A cross shaft turns the arm that raises a crawler's camera. Measure from its middle, plus to the right.

- **Worm wheel:** bore 20, from 2 to 16, with a recess 32.4 across from 13.5 outward. It must slip at 26 N m, squeezed by a washer, a disc spring and an M20 x 1 locknut that ends at -7.9.
- **Encoder ring:** bore 17.6, from -14 to -10.
- **Bearings:** 6802 (15 x 24 x 5), inner faces at ±17.
- **Lip seals:** 15 mm, from 23.5 to 29.5 on both sides.
- **Arm hubs:** 13 mm hexagon bores, from 30 to 35 on both sides, each held by an M5 screw along the axis.

Grease inside the seals, sewage outside. The arm swings 80 degrees at 8 degrees a second. We need 200 a year.

All the torque passes through this shaft, so its diameters follow from what slides on from each end. It is turned from 303 stainless, which threads cleanly. Only its ends, inside the hubs, lie beyond the seals.

A collar 32 across at 13.5 enters the wheel's recess and takes the clutch's squeeze. The wheel turns on a 19.96 seat when it slips, and the M20 x 1 thread lies on the other side. Shoulders of 17.5 at ±17 place the bearings, and the same diameter carries the encoder ring. The 15 mm journals run on under the seals and taper to 14.8. That slope alone doesn't protect the seals: a free lip is roughly 1 mm smaller than its journal, so it first meets the hexagon's sharp corners, 14.8 across, which can cut it. Slide each seal on over a thin, greased sleeve that covers the hexagon, then draw the sleeve off.

Both ends are milled to a hexagon, 12.95 across flats, and tapped M5. If one end took the whole 26 N m, its inscribed circle would see about 62 MPa in shear, well inside what 303 bears.

CAD program (CadQuery, mm):

```python
"""Lift shaft."""

import math
import cadquery as cq

PITCH = {2: 0.4, 2.5: 0.45, 3: 0.5, 4: 0.7, 5: 0.8}
K5 = 0.005
HEX_PLAY = 0.05
ARM_HALF = 35
CAP_Y = 17
SHAFT_END = ARM_HALF
SHOULDER = 29.8
LIFT_HEX = 13
SHAFT_TAP = (5, 8.2)
# rows of (diameter, z), z rising, with the chamfers drawn in
LIFT_SHAFT = [(14.8 - 2 * 0.3, -SHAFT_END), (14.8, -SHAFT_END + 0.3), (14.8, -SHOULDER), (15 + K5, -29.4), (15 + K5, -CAP_Y), (17.5, -CAP_Y), (17.5, -9),
              (20 - 2 * 0.6, -9), (20, -9 + 0.6), (20, -2), (18.5, -2), (18.5, 0),
              (19.96, 0), (19.96, 13.5), (32, 13.5), (32, 16.4), (17.5, 16.4), (17.5, CAP_Y), (15 + K5, CAP_Y), (15 + K5, 29.4), (14.8, SHOULDER),
              (14.8, SHAFT_END - 0.3), (14.8 - 2 * 0.3, SHAFT_END)]


def half_section(rows):
    """Half the section of a turned piece, with its chamfers."""
    return [(0, rows[0][1]), *((d / 2, z) for d, z in rows), (0, rows[-1][1])]


def tap(body, face, size, depth):
    """Blind thread, drilled two pitches deeper."""
    pitch = PITCH[size]
    return body.faces(face).workplane().cboreHole(size - pitch, size, depth, depth + 2 * pitch)


def mill_hexagon(body, flats, start, end):
    corners = (flats - HEX_PLAY) / math.cos(math.pi / 6)
    waste = (
        cq.Workplane("XY", origin=(0, 0, start))
        .circle(1.3 * flats / 2)
        .polygon(6, corners)
        .extrude(end - start)
    )
    return body.cut(waste)


part = cq.Workplane("XZ").polyline(half_section(LIFT_SHAFT)).close().revolve(360, (0, 0), (0, 1))
part = mill_hexagon(part, LIFT_HEX, SHOULDER, SHAFT_END)
part = mill_hexagon(part, LIFT_HEX, -SHAFT_END, -SHOULDER)
for end in ("<Z", ">Z"):
    part = tap(part, end, *SHAFT_TAP)

result = part
```
